Design the floating housing of a robot vacuum's main brush. Datum: brush axis and robot centre; x right, y rearward, z up.

- Brush: radius 18.3, x = −85.2 to 74.8.
- Right end: drive case on a face at x = 79, with a 22 mm spigot on the axis and 2.9 mm screws at y = ±17.2, z = 14.5.
- Left end: a bearing block, 21.9 mm wide with a round top, slides 5.6 mm left with the brush, off the drive, and then leaves downward with it.
- Pivot at y = 47, z = 11: the drive case carries the right one; the left needs a journal for a 6.1 mm slot at x = −97.5. Swing 5° up.
- At rest it lies on a cover whose top is z = −7.5 and edge y = −27.
- Bin face at y = 58.2, mouth 54 mm wide, z = 4 to 18.8, sealed by 6 mm foam squeezed by a quarter.
- A guard plate meets it at z = −12 and hooks on at x = ±45; pull 25 N. Its nose rises from there at y = −16 to z = −7.8 at y = −25. Behind the brush its ramp, 56 mm wide, stands in the throat up to z = 4 and is the throat's floor.
- Bay: roof z = 26, front y = −32. A motor cup hangs from the roof to z = 13.5, over x = −70.6 to −32.4 and y = 20.4 to 51.6. The drive case's own motor, 27.7 mm across, lies behind the tunnel on y = 39, z = 10.6, from x = 36 to 79.

200,000 a year.

The brush wants a close tunnel, so that air is drawn past the bristles. A half round of 19.5 mm radius leaves 1.2 mm. With a 2 mm wall its top is at z = 21.5, and a 5° swing lifts the brush 47 × sin 5° = 4.1 mm, just inside the bay's roof.

From the tunnel's middle a throat runs back to a flange at y = 53.8. The gap to the bin is then 4.4 mm, which squeezes the foam by about a quarter.

An arm on the left carries a 6 mm journal. Two lugs in front rest on the cover's edge. Inside, the tunnel is 6 mm longer than the brush on the left, and both end walls have notches open downward, so brush and bearing block slide left off the drive and then drop out together. The right notch also centres the drive case. Four ledges with tops at z = 1 take the guard's hooks.

ABS is stiff and cheap enough for these small loads. It is injection moulded, with slides for the two end faces and the mouth. Inside corners are rounded, which also gives fluff less hold.

The model, in build123d:

```python
"""Roller tray. The origin is on the floor under the robot's centre; the brush axis lies at y = -10, z = 18."""

import math
from build123d import *

R = 175
BELLY = 8
WALL, THIN, DRAFT = 2.5, 2, 0.6
THIN_COVE = 0.9
RIB_COVE = 0.6
FLOOR = BELLY + WALL
BOSS = 6.4
PILOT = 2.3
SIDES = (1, -1)
ROLLER_Y = -10
ROLLER_R = 18
NOTCH_R = 11.1
TUNNEL_R = 19.5
TRAY_Z = 6
TRAY_X0 = -93
TRAY_X1 = 79
TRAY_PIVOT = (37, 29)
GUARD_RAMP = [(-26, TRAY_Z), (-35, 10.2)]  # upper face of the guard's nose, which an edge on the floor lifts
MOUTH_HALF, MOUTH_LOW, MOUTH_HIGH, FLANGE_Y = 27, 22, 37, 43.8
LATCH_X = 45
LATCH_Z = 19
BAY = (-97.5, 97.5, -42, 45.5)
BELT_CASE_SCREWS = [(-17.2, 14.5), (17.2, 14.5), (47, -3)]
ACROSS = Plane.YZ  # sections across the robot: their x is y, their y is z, and they are drawn out along x
FRONTAL = Plane.XZ  # outlines as seen from the front; they are drawn out along -y


def feature(solid, mode):
    if mode != Mode.PRIVATE:
        add(solid, mode=mode)
    return solid


def outline(*corners):
    """A sketch through corners (x, y), or (x, y, radius) where they are rounded."""
    with BuildSketch() as sketch:
        Polygon(*[(c[0], c[1]) for c in corners], align=None)
        for x, y, radius in (c for c in corners if len(c) > 2):
            fillet(sketch.vertices().sort_by_distance((x, y, 0))[0], radius)
    face = sketch.sketch.face()
    return face if face.normal_at().Z > 0 else -face


def rectangles(*boxes, r=0):
    """A sketch of rectangles (x0, x1, y0, y1) with corners of radius r."""
    with BuildSketch() as sketch:
        for x0, x1, y0, y1 in boxes:
            with Locations(((x0 + x1) / 2, (y0 + y1) / 2)):
                if r:
                    RectangleRounded(abs(x1 - x0), abs(y1 - y0), r)
                else:
                    Rectangle(abs(x1 - x0), abs(y1 - y0))
    return sketch.sketch


def grown(box, by):
    return box[0] - by, box[1] + by, box[2] - by, box[3] + by


def both(box):
    """A rectangle on the right, and its mirror image."""
    return box, (-box[1], -box[0], box[2], box[3])


def level_edges(solid, level, axis=Axis.Z):
    """The edges that lie in the plane at that level along an axis."""
    return ShapeList(e for e in solid.edges() if all(abs((e @ t).dot(axis.direction) - level) < 1e-4 for t in (0, 0.3, 1)))


def corners_in(edges):
    """Those of these edges that are inside corners."""
    return edges.filter_by(Edge.is_interior)


def drawn(sketch, z0, z1, mode=Mode.ADD, draft=0, on=Plane.XY, end=0):
    """Extrudes a sketch from z0 to z1 of a plane; it narrows on the way by the draft, and its far edges have the radius end."""
    solid = extrude(sketch, abs(z1 - z0), taper=draft, mode=Mode.PRIVATE)
    if end:
        solid = solid.fillet(end, level_edges(solid, abs(z1 - z0)))
    return feature(on.offset(z0) * (solid if z1 > z0 else solid.mirror(Plane.XY)), mode)


def blocks(boxes, z0, z1, mode=Mode.ADD, r=0, draft=DRAFT, on=Plane.XY, end=0):
    """Drafted pads, ribs or pockets."""
    return drawn(rectangles(*boxes, r=r), z0, z1, mode, draft, on, end)


def posts(places, d, z0, z1, mode=Mode.ADD, draft=DRAFT, on=Plane.XY):
    """Drafted bosses, pins or cored holes, d across at z0."""
    height, way = abs(z1 - z0), math.copysign(1, z1 - z0)
    post = Solid.make_cone(d / 2, d / 2 - height * math.tan(math.radians(draft)), height) if draft else Solid.make_cylinder(d / 2, height)
    return feature(Compound([on * (Plane((x, y, z0), (1, 0, 0), (0, 0, way)) * post) for x, y in places]), mode)


def cores(places, d, z0, z1, on=Plane.XY):
    """Drafted holes, d across at their mouth z0."""
    return posts(places, d, z0, z1, Mode.SUBTRACT, on=on)


def drafted_profile(section, x0, x1, foot, mode=Mode.ADD, draft=DRAFT):
    """A section across the robot from x0 to x1, whose two end faces lean in by the draft from the height foot upward."""
    return feature(drawn(section, x0, x1, Mode.PRIVATE, on=ACROSS) & blocks([(x0, x1, -R, R)], foot, foot + 40, Mode.PRIVATE, draft=draft), mode)


def tunnel(r):
    """Section of the roller's tunnel: a half round on skirts that spread by their draft."""
    with BuildSketch() as section:
        with BuildLine():
            Polyline((ROLLER_Y - r, ROLLER_R), (ROLLER_Y - r - 0.15, TRAY_Z), (ROLLER_Y + r + 0.15, TRAY_Z), (ROLLER_Y + r, ROLLER_R))
            ThreePointArc((ROLLER_Y + r, ROLLER_R), (ROLLER_Y, ROLLER_R + r), (ROLLER_Y - r, ROLLER_R))
        make_face()
    return section.sketch


def end_notch(r):
    return outline((ROLLER_Y - r - 0.1, TRAY_Z), (ROLLER_Y + r + 0.1, TRAY_Z), (ROLLER_Y + r, ROLLER_R + r, r - 0.1), (ROLLER_Y - r, ROLLER_R + r, r - 0.1))


def tray_pockets():
    """All that is hollowed out of the tray from below."""
    room = drafted_profile(tunnel(TUNNEL_R), TRAY_X0 + 1.8, TRAY_X1 - 1.8, TRAY_Z, Mode.PRIVATE)
    left, *_, right = room.faces().sort_by(Axis.X)
    throat = (-MOUTH_HALF - 1.3, MOUTH_HALF + 1.3, ROLLER_Y, FLANGE_Y - THIN)
    return [
        room.fillet(THIN_COVE, [e for e in left.edges() + right.edges() if e.center().Z > TRAY_Z + 1]),
        blocks([throat], TRAY_Z, MOUTH_HIGH, Mode.PRIVATE, r=1.3, end=THIN_COVE),
        blocks([grown(throat, RIB_COVE)], TRAY_Z, TRAY_Z + 1, Mode.PRIVATE, r=1.3 + RIB_COVE, draft=45),  # leads the guard's ramp in, and clears its root
        drawn(end_notch(NOTCH_R), TRAY_X0, TRAY_X0 + 4, Mode.PRIVATE, on=ACROSS),
        drawn(end_notch(NOTCH_R), TRAY_X1 - 4, TRAY_X1, Mode.PRIVATE, on=ACROSS),
        drawn(outline(*GUARD_RAMP, (GUARD_RAMP[1][0] - 1, TRAY_Z)), TRAY_X0, TRAY_X1, Mode.PRIVATE, on=ACROSS),
    ]


MOUTH = (-MOUTH_HALF, MOUTH_HALF, MOUTH_LOW, MOUTH_HIGH - 0.2)
SKIRT, LEDGE = TUNNEL_R + THIN + 0.15, 1.1

y, z = TRAY_PIVOT
bosses = [(ROLLER_Y + u, ROLLER_R + v) for u, v in BELT_CASE_SCREWS[:2]]
with BuildPart() as tray:
    drawn(tunnel(TUNNEL_R + THIN), TRAY_X0, TRAY_X1, on=ACROSS)
    blocks([(-MOUTH_HALF - 3.3, MOUTH_HALF + 3.3, ROLLER_Y - 1, FLANGE_Y - 0.5)], TRAY_Z, MOUTH_HIGH + THIN, r=1)  # duct to the bin
    drafted_profile(outline((FLANGE_Y - 2.4, TRAY_Z), (FLANGE_Y, TRAY_Z), (FLANGE_Y, MOUTH_HIGH + 5.5), (FLANGE_Y - 2, MOUTH_HIGH + 5.5)), -MOUTH_HALF - 8, MOUTH_HALF + 8, TRAY_Z)
    add(drafted_profile(outline((0, TRAY_Z), (y + 5, TRAY_Z), (y + 4.7, z + 5.5, 4), (0, z + 5.5)), TRAY_X0 - 1, TRAY_X0 + 2.8, TRAY_Z, Mode.PRIVATE).split(ACROSS.offset(TRAY_X0)))  # the left pivot's arm
    fillet(corners_in(tray.edges().filter_by(lambda e: e.length > 10 and e.center().Z < MOUTH_HIGH + THIN + 0.1)), THIN_COVE)
    posts([TRAY_PIVOT], 8.6, TRAY_X0 + 1, BAY[0] + 0.5, on=ACROSS)
    posts([TRAY_PIVOT], 6, TRAY_X0 + 1, BAY[0] - 2.2, draft=0, on=ACROSS)
    posts(bosses, BOSS, TRAY_X1 - 11, TRAY_X1, on=ACROSS)
    blocks(both((62, 72, ROLLER_Y - 30, ROLLER_Y - TUNNEL_R - 1)), FLOOR, FLOOR + THIN, r=1, draft=0)  # lugs that rest on the bottom cover
    blocks([(x - 6, x + 6, ROLLER_Y + way * (SKIRT - 1), ROLLER_Y + way * (SKIRT + LEDGE)) for x in (LATCH_X, -LATCH_X) for way in SIDES], TRAY_Z, LATCH_Z)  # ledges for the guard's latches
    for pocket in tray_pockets():
        add(pocket, mode=Mode.SUBTRACT)
    drawn(rectangles(MOUTH, r=2), -FLANGE_Y + 3, -FLANGE_Y, Mode.SUBTRACT, on=FRONTAL)
    cores(bosses, PILOT, TRAY_X1, TRAY_X1 - 9.5, ACROSS)
    cores([TRAY_PIVOT], 2.8, BAY[0] - 2.2, TRAY_X0, ACROSS)

result = tray.part
```
